Design the inner half of a toy robot's hollow left thigh. It closes against an outer half on the leg's middle plane. Positions are (back, up) from the hip axis; depths are from that plane toward the body.

- Hip lever at (0, 0): a 6.8 mm square, tapering by 0.75° a side, from depth 12.6 to 0.1. A 45° cone, from depth 11.4 outward, joins it to a 9 mm round hub. It carries the thigh. A screw from the outer half runs into its end and keeps the thigh on.
- Knee at (2.5, -50.5): a 6.75 mm post, on which the thigh turns.
- Fixed stop pin, 2.5 mm, at (-10.5, -8), reaching in to depth 6. It must end the swing at ±12°.
- Fixed 3 mm pin at (10, -6), right across this half; never touched.
- A leg link, 3 mm thick on the middle plane, hangs on that pin by a 7.6 mm eye, which reaches to depth 3.1, and runs down the back to (12.5, -56.5). It must swing free.
- Rocker ball, 3.4 mm, at (0, -9.5), depth 10.3. It drives the thigh fore and aft.
- Motor plug, 6 x 4 mm, passes at (0.5, 8.2). Its lead leaves the thigh below, on the middle plane at (-7.3, -55).
- A knee spring's leg lies on a 3 mm peg of the outer half at (-3.1, -40), 1.1 mm beyond the middle plane. It must not slip off the peg's end.
- A 2 x 6 mm tapping screw comes from the outer half at (0.5, -17), through a tube that takes the end of a 4 mm boss, 1 mm deep.
- Worst load: 70 N sideways on the foot, 9.7 N m at the hip.
- 300,000 a year.

Everything that enters the thigh from the body comes through this half, so one ABS moulding with 2 mm walls forms all the openings, drawn straight along the depth: those for the plug, the 3 mm pin, the lead and the link from the middle plane's side, the others toward the body.

The hip socket has the lever's own taper and 0.02 mm of play across the flats; the lever's end meets the outer half before the taper can take that up. Behind its flared mouth it bears over 11 mm, with about 1.5 mm of wall round it. At 9.7 N m its edge pressure is 6 x 9700 / (6.8 x 11²) = 71 MPa. ABS yields near 45, so by pressure the socket alone holds about 44 N at the foot, not 70. The wall round it is weaker still: where it leaves the thigh's side its section modulus is about 105 mm³, so it bends at 9700 / 105 = 92 MPa and holds no more than about 34 N. Alone, then, this half holds less than half of the load. So the lever's designer is asked for a lever wholly of steel, whose square runs on at the same taper to 6 mm past the middle plane and has an M2 hole tapped in its end. The outer half's designer is asked for a like socket, 6.1 mm deep and with the same wall round it, so that both side walls hold the lever. The outer skin is 9.7 mm out there, which leaves 2.3 mm beyond a 1.3 mm floor for the 1.6 mm head of an M2 pan-head screw. This half's socket is open at the middle plane and lets the square through; the program's cuts for the outer half, which don't shape this one, show the other socket. The screw at (0.5, -17) is tightened only when the square is in both sockets, so that the lever lines them up: its boss has about 0.15 mm of play in the tube. Without both changes the hip still holds no more than about 34 N, so this half isn't made before they are agreed. Over 17 mm the edge pressure falls to 6 x 9700 / (6.8 x 17²) = 30 MPa. The wall round either socket then takes at most about 3200 N mm at its root, and bends at 3200 / 105 = 30 MPa. The 2 mm side walls have no such sum, so a closed thigh milled from ABS must bear 9.7 N m before the moulds are cut.

The stop pin runs in a curved slot whose ends meet it at ±12°. The rocker's ball has an upright slot 3.6 mm wide, so it drives with 0.2 mm of play, and a flared mouth to find it. The back is open round the 3 mm pin. The knee hole is 7 mm.

A 3 mm peg meets the outer half's peg end to end, so that the spring's leg cannot slip off, and a boss takes a screw from the outer half.

CAD program (build123d, mm):

```python
"""Thigh inner left. x = 0 is the leg's middle plane, and depth runs toward -x. y runs back and z up from the floor; the hip axis is at y = 0, z = 141.
A "way" is the direction in which a mould half is drawn off, and heights count along it from the middle plane."""

import math
from bisect import bisect
from functools import cache
from itertools import accumulate
from build123d import *

WALL = 2
DRAFT = 1
SKIN_DRAFT = 2
BOSS_DRAFT = 0.75
SHUT_OFF = 3
PEG = 2
PLAY = 0.2
PILOT, CLEAR, BOSS, WELL, TUBE = 1.6, 2.3, 4, 4.2, 6.5  # diameters at a screw.
FLOOR, SPIGOT = 1.3, 1  # under a screw's head
FAR = 40  # a height beyond every skin
LEG_X = 28.5
HIP = (0, 141)
KNEE = (2.5, 90.5)
HIP_SWING = 12
STOP_PIN = (-10.5, 133)
STOP_PIN_D = 2.5
HIP_WIRE = (0.5, 149.2)
PLUG_WINDOW = (6.4, 4.2)
HUB_D = 9
HUB_SQUARE = 6.8
HUB_BLEND = 1.2
HUB_END = 15.9
HIP_SOCKET = 6.1  # depth of the outer half's socket, for a square that runs 6 mm past the middle plane.
BALL_D = 3.4
ROCKER_Z = 131.5
LINK_WINDOW = (129.5, 141.2)  # in the back of the thigh, for the swing of the link's eye.
THIGH = [(93.3, -19.2, 13.2, 14.3, 14.3, 3.6, 3.2), (105, -18.1, 14.8, 14.2, 14.1, 3.2, 3.2), (120, -16.5, 16, 13.1, 13.5, 2.7, 3.2),
         (134, -14.7, 15.6, 11.1, 12.6, 2.4, 3), (143, -12.3, 13.8, 9.2, 12.3, 2.25, 2.8), (149, -9, 10.4, 7.2, 11.2, 2.2, 2.6),
         (152.5, -4.8, 5.8, 5.2, 8.8, 2.2, 2.5), (153.7, -2.3, 2.5, 3.6, 5.5, 2.2, 2.5)]
TONGUE, TONGUE_HALF = [(-14, 99), (-14, 83.6, 4), (3, 83.6), (3, 99)], 8.5
KNEE_HUB = [(-5, 100), (-5, 83, 7.4), (10, 83, 7.4), (10, 100)]
KNEE_HALF = 11
KNEE_PIN = 5.6
KNEE_PEG = ((-3.1, 101), 3)
KNEE_RECESS = [(-8.8, 78), (-8.8, 101.6, 11), (5, 102.6), (24, 106), (24, 78)]
THIGH_SCREW = (0.5, 124)  # it comes from the outer half.
PLATE = [(-6.5, 147.2, 2.5), (5, 146.6, 3), (10, 122.5, 4), (0, 117.6, 6), (-11.5, 116, 2.5), (-13, 121.8, 2), (-6.6, 127, 5)]
PLATE_HOOKS = [(1, 0.69), (6, 0.3)]
HOOK_CATCH = 5.5
HOOK_SLOT = 2.5  # a cover plate with its hooks and pegs is on the outer half only.
PLATE_PEGS = [(1.5, 133), (-6, 120)]
SUB = Mode.SUBTRACT


def point(way, u, v, h):
    h = h if way[0] == "+" else -h
    return Vector({"X": (h, u, v), "Y": (u, h, v), "Z": (u, v, h)}[way[1]])


def tan(degrees):
    return math.tan(math.radians(degrees))


def polar(centre, radius, degrees):
    return centre[0] + radius * math.cos(math.radians(degrees)), centre[1] + radius * math.sin(math.radians(degrees))


def rect(u0, u1, v0, v1, radius=0):
    return [(u0, v0, radius), (u1, v0, radius), (u1, v1, radius), (u0, v1, radius)]


def contour(way, corners, h, inset=0):
    """A closed wire through corners (u, v) or (u, v, radius), moved inward by inset."""
    flat = [Vector(c[0], c[1]) for c in corners]
    hand = math.copysign(1, sum(a.cross(b).Z for a, b in zip(flat, flat[1:] + flat[:1])))
    runs = []
    for k, here in enumerate(flat):
        come, go = (here - flat[k - 1]).normalized(), (flat[(k + 1) % len(flat)] - here).normalized()
        turn = math.atan2(come.cross(go).Z, come.dot(go))
        here += Vector(-(come + go).Y, (come + go).X) * (hand * inset / (1 + come.dot(go)))
        if len(corners[k]) > 2 and corners[k][2]:
            radius = max(corners[k][2] - inset * hand * math.copysign(1, turn), 0.2)
            leg = radius * math.tan(abs(turn) / 2)
            runs.append([here - come * leg, here + (go - come).normalized() * radius * (1 / math.cos(turn / 2) - 1), here + go * leg])
        else:
            runs.append([here])
    runs = [[point(way, p.X, p.Y, h) for p in run] for run in runs]
    edges = []
    for run, following in zip(runs, runs[1:] + runs[:1]):
        edges += [Edge.make_three_point_arc(*run)] if len(run) > 1 else []
        edges.append(Edge.make_line(run[-1], following[0]))
    return Wire(edges)


def prism(way, corners, h0, h1, draft=DRAFT, inset=0):
    """An outline drawn from height h0, where it has its size, to h1, and tapered by the draft."""
    if not draft:
        return Solid.extrude(Face(contour(way, corners, h0, inset)), point(way, 0, 0, h1 - h0))
    return Solid.make_loft([contour(way, corners, h0, inset), contour(way, corners, h1, inset + abs(h1 - h0) * tan(draft))], ruled=True)


def turned(origin, axis, profile, start=None):
    """A profile of (radius, height) revolved about an axis."""
    plane = Plane(origin, z_dir=axis, x_dir=start or Vector(axis).cross(Vector(0.31, 0.53, 0.79)))
    face = Face(Wire.make_polygon([plane.from_local_coords((r, 0, h)) for r, h in profile]))
    return Solid.revolve(face, 360, Axis(origin, axis))


def spindle(way, at, *steps):
    """A solid of revolution along the way, through steps of (diameter, height)."""
    profile = [(0, steps[0][1]), *[(d / 2, h) for d, h in steps if d], (0, steps[-1][1])]
    return turned(point(way, *at, 0), point(way, 0, 0, 1), profile)


def post(way, at, d, h0, h1, draft=DRAFT):
    """A round post or hole, d across at height h0, that tapers toward h1; a negative draft widens it."""
    return spindle(way, at, (d, h0), (d - 2 * abs(h1 - h0) * tan(draft), h1))


def through(stations, values):
    """A smooth curve through the values that never overshoots them."""
    rates = [(b - a) / (t - s) for a, b, s, t in zip(values, values[1:], stations, stations[1:])]
    slopes = [rates[0], *(2 * p * q / (p + q) if p * q > 0 else 0 for p, q in zip(rates, rates[1:])), rates[-1]]

    def value(s):
        k = min(max(bisect(stations, s) - 1, 0), len(rates) - 1)
        step = stations[k + 1] - stations[k]
        t = min(max((s - stations[k]) / step, 0), 1)
        return (1 - t) ** 2 * ((1 + 2 * t) * values[k] + t * step * slopes[k]) + t * t * ((3 - 2 * t) * values[k + 1] + (t - 1) * step * slopes[k + 1])
    return value


def arch(place, a0, a1, height, n0, n1, crest, base, lean):
    """A section from a0 over its crest to a1, closed along the parting; n is 2 for an ellipse and 4 for nearly square."""
    fine, top = [], a0 + (a1 - a0) * crest
    for k in range(201):
        t = math.pi * k / 200
        n, half = (n0, a0 - top) if k < 100 else (n1, a1 - top)
        rise = abs(math.sin(t)) ** (2 / n) if 0 < k < 200 else 0
        half -= math.copysign(min(lean * height * rise, 0.4 * abs(half)), half)
        fine.append(place(top + half * abs(math.cos(t)) ** (2 / n), base + (height - base) * rise))
    run = [0, *accumulate((b - a).length for a, b in zip(fine, fine[1:]))]
    spots = [(bisect(run, s := run[-1] * k / 12) - 1, s) for k in range(1, 12)]
    points = [fine[0], *(fine[i] + (fine[i + 1] - fine[i]) * ((s - run[i]) / (run[i + 1] - run[i])) for i, s in spots), fine[-1]]
    ends = [(place(a0 + lean, base + 1) - fine[0]), (fine[-1] - place(a1 - lean, base + 1))]
    curve = Edge.make_spline(points, [e.normalized() * (run[-1] / 12) for e in ends], parameters=list(range(13)), scale=False)
    return Wire([curve, Edge.make_line(fine[-1], fine[0])])


def skin(way, rows, inset=0, across=False, sections=18, past=None):
    """Half of a sculpted body, lofted through rows (station, from, to, height, n at from, n at to, crest) that are stacked along v, or
    along u if across. With an inset it is the room inside, which reaches a little past the parting. All of it has draft."""
    stations = [r[0] for r in rows]
    curves = [through(stations, [r[k] for r in rows]) for k in range(1, 7)]
    first, last, reach = stations[0] + inset, stations[-1] - inset, abs(inset)
    base = -(abs(inset) / 2 if past is None else past)

    def sizes(s):
        near = [(t, math.sqrt(max(reach ** 2 - (t - s) ** 2, 0))) for k in range(-20, 21) for t in [min(max(s + reach * k / 20, stations[0]), stations[-1])]]
        moved = [sign * (min(sign * curve(t) - d for t, d in near) if inset > 0 else max(sign * curve(t) + d for t, d in near)) for sign, curve in zip((-1, 1, 1), curves)]
        return [*moved, *(curve(s) for curve in curves[3:])]

    fine = [(s, *sizes(s)[:3]) for k in range(161) for s in [first + (last - first) * k / 160]]
    run = [0, *accumulate(math.hypot(b[0] - a[0], max(abs(p - q) for p, q in zip(a[1:], b[1:]))) for a, b in zip(fine, fine[1:]))]
    station, wires = through(run, [f[0] for f in fine]), []
    for k in range(sections):
        s = station(run[-1] * k / (sections - 1))
        tilt = tan(DRAFT) * (1 - 2 * (s - first) / (last - first))
        place = lambda a, h: point(way, *((s + tilt * h, a) if across else (a, s + tilt * h)), h)
        steep = max(abs(p - q) for p, q in zip(sizes(min(s + 0.1, last))[:2], sizes(max(s - 0.1, first))[:2])) / 0.2
        wires.append(arch(place, *sizes(s), base, tan(SKIN_DRAFT) * min(math.hypot(1, steep), 3)))
    return Solid.make_loft(wires)


def joined(first, *more):
    return first.fuse(*more).solid()


def less(first, *more):
    return first.cut(*more).solid()


def around(centre, length, width, radius=0):
    return rect(centre[0] - length / 2, centre[0] + length / 2, centre[1] - width / 2, centre[1] + width / 2, radius)


def tube_socket(way, at, meet=SPIGOT):
    return spindle(way, at, (BOSS + 0.6, meet - SPIGOT - 0.1), (BOSS + 0.15, meet - SPIGOT + 0.3), (BOSS + 0.15, meet))


def well(way, at, meet=SPIGOT):
    return spindle(way, at, (CLEAR, meet - 0.2), (CLEAR, meet + FLOOR), (WELL, meet + FLOOR), (WELL + 2 * (FAR - meet) * tan(BOSS_DRAFT), FAR))


def boss(way, at, meet=-SPIGOT, top=FAR):
    return post(way, at, BOSS, meet, top, -BOSS_DRAFT)


def pilot(way, at, meet=-SPIGOT, depth=6.5):
    return spindle(way, at, (PILOT + 0.5, meet - 0.1), (PILOT, meet + 0.3), (PILOT - 2 * depth * tan(BOSS_DRAFT), meet + depth))


def moulded(outside, room, inside=(), proud=(), cored=(), sunk=(), last=()):
    """A shell: its outside, hollowed by the room but for the bosses and ribs inside; what stands proud of it; the cuts from within and from without."""
    with BuildPart() as shell:
        add(outside)
        add(room.cut(*inside) if inside else room, mode=SUB)
        if proud:
            add(proud)
        for cut in (*cored, *sunk):
            add(cut, mode=SUB)
        if last:
            add(last)
    return shell.part


@cache
def thigh_skin(way, inset=0, past=None):
    return skin(way, [(r[0], r[1], r[2], r[3 + (way == "-X")], r[5], r[6], 0.5) for r in THIGH], inset, past=past)


@cache
def thigh_body(way, inset=0):
    return joined(less(thigh_skin(way, inset), prism(way, KNEE_RECESS, KNEE_HALF - inset, FAR, -DRAFT, -inset)),
                  prism(way, TONGUE, -inset / 2, TONGUE_HALF - inset, inset=inset), prism(way, KNEE_HUB, KNEE_HALF - inset, -inset / 2, -DRAFT, inset))


def at_hook(hook, inner, outer, half_width):
    """A rectangle at a hook of the outer half's cover plate, measured outward from the plate's edge; this half does not use it."""
    a, b = PLATE[hook[0]][:2], PLATE[(hook[0] + 1) % len(PLATE)][:2]
    along = math.degrees(math.atan2(b[1] - a[1], b[0] - a[0]))
    return [polar(polar(a, hook[1] * math.dist(a, b) + v, along), u, along + 90) for u, v, _ in rect(inner, outer, -half_width, half_width)]


def thigh_cuts(way):
    cored = [prism(way, rect(-9.4, -5.2, 78, 89), -1, 2.4), prism(way, rect(5, 22, 78, 105.4), -1, 3.6)]
    if way == "+X":
        cored += [prism(way, rect(9, 22, *LINK_WINDOW), -1, 3.6), tube_socket(way, THIGH_SCREW),
                  prism(way, around(HIP, HUB_SQUARE, HUB_SQUARE, 1.4), -1, HIP_SOCKET, BOSS_DRAFT, (LEG_X - HUB_END - 1) * tan(BOSS_DRAFT) - 0.01),
                  *[prism(way, at_hook(hook, -HOOK_SLOT, 0.05, 2.2), HOOK_CATCH - 0.8, 13, SHUT_OFF) for hook in PLATE_HOOKS]]
        return cored, [well(way, THIGH_SCREW), well(way, HIP, HIP_SOCKET), post(way, KNEE, KNEE_PIN + 0.5, 6, FAR, 0), *[post(way, at, PEG + PLAY, 7.5, FAR, 0) for at in PLATE_PEGS]]
    cored += [prism(way, rect(6.6, 22, *LINK_WINDOW, 2), -1, 16), pilot(way, THIGH_SCREW, depth=10)]
    reach, toward = math.dist(HIP, STOP_PIN), math.degrees(math.atan2(STOP_PIN[1] - HIP[1], STOP_PIN[0] - HIP[0]))
    end = HIP_SWING + math.degrees(math.asin(STOP_PIN_D / 2 / reach))
    slot = [(*polar(HIP, reach + out, toward + turn), radius) for out, turn, radius in ((-1.4, -end, 1), (1.5, -end, 1), (1.9, 0, 10), (1.5, end, 1), (-1.4, end, 1))]
    # The socket has the square's own taper, and is open at the middle plane, where the square runs on into the outer half.
    # Its mouth and that of the rocker's slot are flared.
    mouth, ball_slot = LEG_X - HUB_END, around((HIP[0], ROCKER_Z - 0.2), BALL_D + 0.1, 5.6, 1)
    return cored, [prism(way, around(HIP, HUB_SQUARE, HUB_SQUARE, 1.4), -1, FAR, -BOSS_DRAFT, (mouth + 1) * tan(BOSS_DRAFT) - 0.01),
                   spindle(way, HIP, (HUB_D + 0.2 - 2 * (HUB_BLEND + 0.3), mouth - HUB_BLEND - 0.3), (HUB_D + 0.6, mouth + 0.2)), post(way, KNEE, TUBE + 0.5, 6, FAR, 0),
                   prism(way, slot, 5.4, FAR, -BOSS_DRAFT), prism(way, around(HIP_WIRE, *PLUG_WINDOW, 0.8), 6, FAR, -DRAFT),
                   prism(way, ball_slot, 7, FAR, -BOSS_DRAFT), prism(way, ball_slot, 11.2, 13.4, -30, 0.1)]


@cache
def make_thigh_inner_left():
    way = "-X"
    cored, sunk = thigh_cuts(way)
    inside = [boss(way, THIGH_SCREW), prism(way, around(HIP, HUB_SQUARE + 2.6, HUB_SQUARE + 2.6, 2), -2, FAR, -BOSS_DRAFT),
              prism(way, around((HIP[0], ROCKER_Z - 0.2), BALL_D + 2.6, 8, 2), 8, FAR, -DRAFT), post(way, *KNEE_PEG, -2, FAR, -BOSS_DRAFT)]
    return moulded(joined(thigh_body(way), post(way, HIP, HUB_SQUARE + 4.4, 10.8, LEG_X - HUB_END)), thigh_body(way, WALL), inside,
                   proud=[boss(way, THIGH_SCREW, top=1)], cored=cored, sunk=sunk)


result = make_thigh_inner_left()
```
